Rear half of a pool robot's battery box, and its control panel. IP68 at 3 m, flame retardant, 30,000 a year.

Datum: floor midway between the axles; x right, y forward, z up, mm.

- Room: x ±134.4, y from -200, z 7 to 118. From z 81 up, the body's skirt hangs in its rear corners, as far in as about y -182 at the ends.
- The cover's flat face lies at y -158, with 2.5 mm sealing cord between.
- Cell pack: x ±73, y -177.5 to -135.5, z 24 to 89.
- Circuit board, 172 × 23, front face y -184.4, centre (20, 61) in x and z; small screws at x -61, -14 and 100.
- Lamps, 6.5 × 3, at (4, 66), (4, 56), (89, 61); one 8 × 15 at (-48, 61).
- A sliding magnet knob, 42 × 19 × 3.6, moves 5 either way at (46, 61), outside the seal; the board reads it. Two springs 12 long centre it.
- A label plate 1.5 thick, 227.4 × 31.6, covers the panel.
- Charge contacts in the floor at x ±90, y -169: 6 mm shoulders with O-rings, M4 nuts inside.

So many seats in one sealed wall call for a moulding. Flame-retardant PC-ABS is tough and takes welded lenses. The case is 268 mm wide and 37 mm deep to its rim, with 3 mm walls; the four end bosses stand 2 mm further, against the cover, which makes 39 mm.

The rim stands at y -160, so the cord is squeezed from 2.5 to 2.0 mm, a fifth. Ten screws, 50 mm apart along top and bottom, keep the cover down between them. Four larger ones hold the ends.

The panel wall is 3.9 mm thick, with a bed 1.5 mm deep for the label plate. The knob runs in a blind pocket with a floor of about 2.2 mm, so the magnet acts through unbroken plastic. The remaining 2.4 mm is the wall most likely to bow at 3 m, and needs a pressure test.

Ribs inside bear on the cell pack. Blocks over the contact holes cage the nuts, so the contacts are tightened from outside.

The model, in build123d:

```python
"""Battery case."""

import math
from build123d import *

DRAFT, LEAST_DRAFT = 1.0, 0.55
RIB_COVE = 0.7
GATE_ROOM = 0.8  # round and over a neighbour's gate mark
PILOT = 3.2
BOSS = 8.4
SMALL_PILOT = 2.3
SMALL_BOSS = 6.2
FAR = 240  # beyond the robot
BOARD_T = 1.6
BATTERY_HALF, BATTERY_Z, BATTERY_Y, BATTERY_ROOM_HALF, BATTERY_WALL = 134, (16, 108), (-197, -160), 112, 3
BATTERY_ROUND, BATTERY_SHOULDER, BATTERY_TOP_Y, PANEL_SEAM_X = 24, 78, -168, 122
BATTERY_SCREWS = [(122, 46), (122, 78)]
RIM_SCREWS = [(50 * k, z) for z in (BATTERY_Z[0] - 3.5, BATTERY_Z[1] + 3.5) for k in range(-2, 3)]  # so close that the cover stays down on its O-ring
COVER_Y = (-158, -155.2)
CELL_SPACING = 20
PACK_Y = -156.5
HOLDER_Z = (30, 74)
CONTACT = (90, -169)
CONTACT_SEAT_Z = (17.6, 21.4)
CONTACT_HEAD = (10.4, 2.6, 1)
CONTACT_SHANK = (6, 3.85)
CONTACT_GLAND = (8.4, 1.9)
PANEL, PANEL_T, PANEL_WALL = (-114, 114, 43.5, 76, 6), 1.5, 3.9
SLIDER_AT = (46, 61)
SLIDER = (42, 19, 3.6)
SLIDER_TRAVEL = 5
SLIDER_SPRING = (3.2, 12)
LAMPS, LAMP, BATTERY_LAMP_AT, BATTERY_LAMP, LENS_FLANGE = [(4, 66), (4, 56), (89, 61)], (6.5, 3), (-48, 61), (8, 15), 2.6
PANEL_BOARD_AT = (20, -184.4, 61)
PANEL_BOARD_HOLES = [(-61, 61), (-14, 61), (100, 61)]


def point(axis, u, v, w):
    return Vector(*{"x": (w, u, v), "y": (u, w, v), "z": (u, v, w)}[axis])


def lean(depth, draft=DRAFT):
    """How far a drafted face moves over that depth."""
    return abs(depth) * math.tan(math.radians(draft))


def rect(u0, u1, v0, v1, r=0):
    return [(u0, v0, r), (u1, v0, r), (u1, v1, r), (u0, v1, r)]


def plate(centre, width, height, r=0):
    return rect(centre[0] - width / 2, centre[0] + width / 2, centre[1] - height / 2, centre[1] + height / 2, r)


def oblong(centre, width, height):
    return plate(centre, width, height, min(width, height) / 2 - 0.1)


def flipped(corners, side=-1):
    return [(side * c[0], *c[1:]) for c in corners]


def symmetric(half):
    return [*half, *flipped([c for c in half if c[0]])[::-1]]


def legs(corners):
    """Each corner with its radius and the ways to its two neighbours."""
    spots = [Vector(*c[:2]) for c in corners]
    return [(p, c[2] if len(c) > 2 else 0, (spots[k - 1] - p).normalized(), (spots[(k + 1) % len(spots)] - p).normalized()) for k, (p, c) in enumerate(zip(spots, corners))]


def inset(corners, by):
    """The outline moved inward, with its radii."""
    sense = math.copysign(1, sum(a[0] * b[1] - b[0] * a[1] for a, b in zip(corners, [*corners[1:], corners[0]])))
    moved = []
    for p, r, back, on in legs(corners):
        n0, n1 = Vector(back.Y, -back.X) * sense, Vector(-on.Y, on.X) * sense
        q = p + (n0 + n1) * (by / (1 + n0.dot(n1)))
        moved.append((q.X, q.Y, r and max(r - by * math.copysign(1, on.cross(back).Z * sense), 0.2)))
    return moved


def outline(corners, w=0, axis="z"):
    runs = []
    for p, r, back, on in legs(corners):
        half = math.radians(back.get_angle(on)) / 2
        run = [p + back * (r / math.tan(half)), p + (back + on).normalized() * (r / math.sin(half) - r), p + on * (r / math.tan(half))] if r else [p]
        runs.append([point(axis, q.X, q.Y, w) for q in run])
    edges = []
    for run, after in zip(runs, [*runs[1:], runs[0]]):
        if len(run) == 3:
            edges.append(Edge.make_three_point_arc(*run))
        edges.append(Edge.make_line(run[-1], after[0]))
    return Wire(edges)


def prism(corners, w0, w1, draft=DRAFT, axis="z"):
    """The outline extruded from w0 to w1, narrowing by the draft."""
    if not draft:
        return Solid.extrude(Face(outline(corners, w0, axis)), point(axis, 0, 0, w1 - w0))
    return Solid.make_loft([outline(corners, w0, axis), outline(inset(corners, lean(w1 - w0, draft)), w1, axis)], ruled=True)


def through(corners, axis, w0=-FAR, w1=FAR):
    return prism(corners, w0, w1, 0, axis)


def spun(section, centre=(0, 0), axis="z"):
    """The outline (radius, w) revolved about the axis through centre."""
    flat = Plane(point(axis, *centre, 0), x_dir=point(axis, 1, 0, 0), z_dir=point(axis, 1, 0, 0).cross(point(axis, 0, 0, 1)))
    return Solid.revolve(flat * Face(outline(section)), 360, Axis(flat.origin, point(axis, 0, 0, 1)))


def rod(d, centre, w0, w1, draft=DRAFT, axis="z"):
    """A boss or core pin, d across at w0."""
    return spun([(0, w0), (d / 2, w0), (d / 2 - lean(w1 - w0, draft), w1), (0, w1)], centre, axis)


def pilot(centre, w0, w1, d=PILOT, axis="z"):
    """The hole for a thread-forming screw, with its lead-in at w0."""
    way = math.copysign(1, w1 - w0)
    return spun([(0, w0), (d / 2 + 0.55, w0), (d / 2 + 0.08, w0 + way * 0.6), (d / 2 + 0.08 - lean(w1 - w0, LEAST_DRAFT), w1), (0, w1)], centre, axis)


def both(shape):
    """The shape and its mirror image on the left."""
    return [shape, shape.mirror(Plane.YZ)]


def cut(*tools):
    add(list(tools), mode=Mode.SUBTRACT)


def keep(tool):
    add(tool, mode=Mode.INTERSECT)


def common(shape, *others):
    for other in others:
        shape = Part(shape.intersect(other).solids())
    return shape


def without(shape, *tools):
    return Part(shape.cut(*tools).solids())


def joined(shape, *others):
    return Part(shape.fuse(*others).solids())


def inside_corners(shape, where=lambda p: True, over=0.001):
    """Its sharp hollow edges whose middle lies there, and that are over that length."""
    sides = {}
    for face in shape.faces():
        for edge in face.edges():
            sides.setdefault(edge, []).append((face, edge))
    corners = []
    for (face, edge), (other, _) in (pair for pair in sides.values() if len(pair) == 2):
        if edge.length > over and where(middle := edge @ 0.5):
            normal, turned_to = face.normal_at(middle), other.normal_at(middle)
            if normal.get_angle(turned_to) > 30 and normal.cross(turned_to).dot(edge % 0.5) < 0:
                corners.append(edge)
    return corners


def battery_side(less=0):
    """The case in the side view, or the room in it."""
    (low, top), (rear, rim) = BATTERY_Z, BATTERY_Y
    shape = inset([(rim + 10, low - lean(10)), (rear, low + lean(rim - rear), BATTERY_ROUND), (rear, BATTERY_SHOULDER, 4), (BATTERY_TOP_Y, top - lean(rim - BATTERY_TOP_Y), 6), (rim + 10, top + lean(10))], less)
    return through([(max(y, rear + PANEL_WALL) if less else y, z, r) for y, z, r in shape], "x")


def battery_rim():
    return rect(-BATTERY_ROOM_HALF, BATTERY_ROOM_HALF, *BATTERY_Z, 8)


def lamp_outlines():
    return [*[oblong(spot, *LAMP) for spot in LAMPS], plate(BATTERY_LAMP_AT, *BATTERY_LAMP, 1)]


def contact_holes():
    """For each contact's head, O-ring and shoulder."""
    (seat, pad), (d, deep), head, bore = CONTACT_SEAT_Z, CONTACT_GLAND, CONTACT_HEAD[0] / 2 + 0.5, CONTACT_SHANK[0] / 2 + 0.1
    return both(spun([(0, -20), (head + 0.4, -20), (head, seat), (d / 2 + 0.3, seat), (d / 2, seat + 0.3), (d / 2, seat + deep), (bore, seat + deep), (bore, pad + 0.1), (0, pad + 0.1)], CONTACT))


def contact_cage():
    """The block over a contact's hole, and the slots in it that take the terminal and keep the nut from turning."""
    (x, y), pad = CONTACT, CONTACT_SEAT_Z[1]
    at = lambda half: [(x + u, pad + v) for u, v in symmetric(half)]
    slot = prism(at([(4.2, 0), (4.2, 1.1), (3.6, 1.1), (3.6, 6.1), (2.2, 6.1), (2.2, 10)]), y - 4.2, y + 7, -LEAST_DRAFT, "y")
    return prism(at([(6.2, -6), (6.2, 8.2)]), BATTERY_Y[0], y + 5.5, LEAST_DRAFT, "y"), [slot, prism(at([(2.2, 0), (2.2, 10)]), y - 4.2, BATTERY_Y[0], LEAST_DRAFT, "y")]


def rim_tie(spot, width):
    """The web from a screw's boss in to the battery's wall."""
    x, z = spot
    return rect(x - width / 2, x + width / 2, *sorted((z, z + math.copysign(11, sum(BATTERY_Z) / 2 - z))))


(low, top), (rear, rim), wall, room = BATTERY_Z, BATTERY_Y, BATTERY_WALL, battery_side(BATTERY_WALL)
(width, height, thick), bed, board_y = SLIDER, rear + PANEL_T, PANEL_BOARD_AT[1] - BOARD_T
guide = lambda more, depth: [prism(plate(SLIDER_AT, w + 2 * more, h + 2 * more, 0.5 + more), *depth, DRAFT, "y") for w, h in ((width + 2 * SLIDER_TRAVEL + 0.05, height + 0.5), (width + 2 * SLIDER_SPRING[1] + 0.05, SLIDER_SPRING[0] + 0.5))]
with BuildPart() as case:
    add([prism(rect(-BATTERY_HALF, BATTERY_HALF, 0, 125), rim - 2.5, rear - 1, DRAFT, "y"), prism(battery_rim(), rim, rim - 2.5, DRAFT, "y")])
    keep(battery_side())
    add([one for spot in RIM_SCREWS for one in (rod(SMALL_BOSS, spot, rim - 2.5, rim - 14, LEAST_DRAFT, "y"), prism(rim_tie(spot, 2.8), rim - 2.5, rim - 13.5, LEAST_DRAFT, "y"))])
    cut(*[pilot(spot, rim - 2.5, rim - 12.5, SMALL_PILOT, "y") for spot in RIM_SCREWS])
    cut(common(prism(inset(battery_rim(), wall), rim, rear, DRAFT, "y"), room), *both(common(prism(rect(BATTERY_ROOM_HALF, BATTERY_HALF - wall, 0, 125), rim - 2.5, rear, DRAFT, "y"), room)))
    fillet(inside_corners(case.part, lambda p: abs(p.X) > BATTERY_ROOM_HALF - wall - 1 and p.Y < rim - 3), wall / 3)
    # inside: bosses, the slider's guide, ribs against the cell holders, cages for the contacts' nuts
    cage, slots = contact_cage()
    inner = [*[one for spot in BATTERY_SCREWS for one in both(rod(BOSS - 0.4, spot, COVER_Y[0], rear, -LEAST_DRAFT, "y"))],
             *[rod(SMALL_BOSS, spot, board_y, rear, -DRAFT, "y") for spot in PANEL_BOARD_HOLES], *guide(2.2, (rear + 2, bed + thick + 2.5)),
             *[one for z in ((HOLDER_Z[0] - 12, HOLDER_Z[0] + 12), (HOLDER_Z[1] + 1, 100)) for one in both(prism(rect(39, 41, *z), rear, PACK_Y - CELL_SPACING - 1.1, LEAST_DRAFT, "y"))],
             *both(without(cage, *slots))]
    add(common(joined(*inner), battery_side(1.5)))
    fillet(inside_corners(case.part, lambda p: abs(p.X) < CONTACT[0] - 10 and low + wall < p.Z < top - wall), RIB_COVE)
    cut(*[common(one, room) for spot in BATTERY_SCREWS for one in both(pilot(spot, COVER_Y[0], rear + 4, PILOT, "y"))], *[pilot(spot, board_y, bed + 1.8, SMALL_PILOT, "y") for spot in PANEL_BOARD_HOLES], *contact_holes())
    # outside: the panel's bed, the slider's pocket, the lamps' seats and two seams
    cut(prism(rect(*PANEL), bed, rear - 1, -DRAFT, "y"), *guide(0, (bed - 0.1, bed + thick + 0.3)))
    cut(*[prism(inset(shape, -LENS_FLANGE - 0.1), bed - 0.1, bed + 1, DRAFT, "y") for shape in lamp_outlines()], *[prism(inset(shape, 0.3), bed, rear + PANEL_WALL + 0.5, 0, "y") for shape in lamp_outlines()])
    gates = [(x, z + height / 2 + LENS_FLANGE) for (x, z), (_, height) in (*[(spot, LAMP) for spot in LAMPS], (BATTERY_LAMP_AT, BATTERY_LAMP))]
    cut(*[prism(plate(spot, 4, 2 * GATE_ROOM), bed - 0.1, bed + 1, DRAFT, "y") for spot in gates])  # for the lenses' gate marks
    cut(*both(without(prism(rect(PANEL_SEAM_X - 0.5, PANEL_SEAM_X + 0.5, 19, 104), rear - 1, rim - 5, 0, "y"), through(inset([(rim, low), (rear, low + 0.65, BATTERY_ROUND), (rear, BATTERY_SHOULDER, 4), (BATTERY_TOP_Y, top - 0.15, 6), (rim, top)], 0.5), "x"))))

result = case.part
```
